- Front door of a control box on a rail cart, carrying the operator's controls.
- Datum: the door's middle, seen from the front; x right, y up.
- Box: 470 wide, 304 high. Its front lips carry the seal's pressure.
- Seal: soft foam wedge, 12 wide and 22 high, to be squeezed to 16 mm.
- Discharge meter: 52 mm body at (−115, −24).
- Stop button and key switch: 22 mm bodies at (10, −24) and (57, −24).
- Cam lock: 19 mm body with flats at 16 mm, facing left and right, at (0, −109); it must not turn.
- Weld-on hinges along the right edge, 90 mm above and below the middle.
- Dust and knocks. 20 a year.

The door must stay flat against a foam seal, with a lock at only one point. A plain sheet would bow, so I turn back all four edges of a 2 mm DC01 sheet to make a shallow tray 17 mm deep. With a 1 mm gap to the box, its inner face stands 16 mm off the lips, which is the seal's squeezed height. The edges also hide the foam and give the hinges a side to be welded to.

The edges stop the sheet from bowing, but hardly from twisting: at the top left corner, far from hinges and lock, 10 N lift the bare door about 4 mm, and the seal is squeezed by only 6. So the foam must be soft. On the first door, a strip of paper shut in at that corner must not slide out; if it does, the door needs a second lock at its left edge.

Laser cutting and four bends need no special tool for 20 a year. The inside bend radius is 2 mm, and the corners are left open so that the edges fold without touching.

The holes are cut in the flat: 52.5 mm for the meter, 22.5 for button and key. The lock's is 19.2 mm with flats 16.2 mm apart, which stop its body from turning.

CAD program (build123d, mm):

```python
"""Door. Seen from inside: its front lies on z = 0."""

from build123d import *

CBOX_W = 470
CBOX_H = 304
SHEET_T = 2
SHEET_R = 2
DOOR_D = 17
METER_AT, STOP_AT, KEY_AT, LOCK_AT = (-115, -24), (10, -24), (57, -24), (0, -109)
METER_HOLE = 52.5
BUTTON_HOLE = 22.5
LOCK_HOLE = 19.2
LOCK_FLAT = 16.2


def strip(path, t, r, width):
    """Bent sheet. path: the corners of its outer face in x and z, turning left; the bends run along y."""
    ways = [(Vector(b) - Vector(a)).normalized() for a, b in zip(path, path[1:])]
    normals = [Vector(-w.Y, w.X) for w in ways]
    inner = [Vector(p) + (a + b) * (t / (1 + a.dot(b))) for p, a, b in zip(path, [normals[0], *normals], [*normals, normals[-1]])]
    with BuildPart() as part:
        with BuildSketch(Plane.XZ):
            with BuildLine():
                FilletPolyline(*path, radius=r + t)
                FilletPolyline(*inner, radius=r)
                Line(path[0], inner[0])
                Line(path[-1], inner[-1])
            make_face()
        extrude(amount=width / 2, both=True)
    return part.part


SHEET_BEND = SHEET_R + SHEET_T


def door_path(size):
    return [(-size / 2, DOOR_D), (-size / 2, 0), (size / 2, 0), (size / 2, DOOR_D)]


bend = 2 * SHEET_BEND
with BuildPart() as door:
    add(strip(door_path(CBOX_W), SHEET_T, SHEET_R, CBOX_H - bend))
    add(strip(door_path(CBOX_H), SHEET_T, SHEET_R, CBOX_W - bend), rotation=(0, 0, 90))
    with BuildSketch():
        with Locations((-LOCK_AT[0], LOCK_AT[1])):
            Circle(LOCK_HOLE / 2)
            Rectangle(LOCK_FLAT, LOCK_HOLE, mode=Mode.INTERSECT)
        for d, (x, y) in ((METER_HOLE, METER_AT), (BUTTON_HOLE, STOP_AT), (BUTTON_HOLE, KEY_AT)):
            with Locations((-x, y)):
                Circle(d / 2)
    extrude(amount=SHEET_T, mode=Mode.SUBTRACT)

result = door.part
```
